- Sits at the bottom of a blind socket, under the tip of a turning steel stem, and passes the stem's push to the valve disc.
- Socket: stainless, 13.25 across, flat floor. Its depth will be set to suit the pad, up to 3 mm thick.
- Stem tip: stainless 303, flat, 6.4 across inside its chamfer, on the socket's axis.
- Push: 420 N at each closing, 1,030 N under a heavy hand, while the stem turns its last fraction of a turn.
- Greased, in room air, up to 150 °C.
- Dropped in blind from above and replaced at service.
- 800 a year.

A plain disc does this job, and it should be the piece that wears. Phosphor bronze against the steel tip avoids stainless rubbing on stainless in the socket. The pressure is 1,030 / 32 mm² = 32 MPa at worst and 13 MPa in normal closing, which is modest for a greased face that turns slowly.

It is laser cut from 2 mm sheet, so the rolled surfaces serve as the bearing faces and need no turning. Tumbling takes off the cutting burr, which would otherwise hold the disc off the floor.

At 12.8 across it drops freely into the 13.25 socket but cannot wander far from under the tip. Both faces are alike, so it works either way up.

The model, in FreeCAD:

```python
"""Thrust pad."""

import FreeCAD as App
import Part
from FreeCAD import Vector

PAD_D, PAD_H = 12.8, 2

pad = Part.makeCylinder(PAD_D / 2, PAD_H)

result = pad
Part.show(result)
```
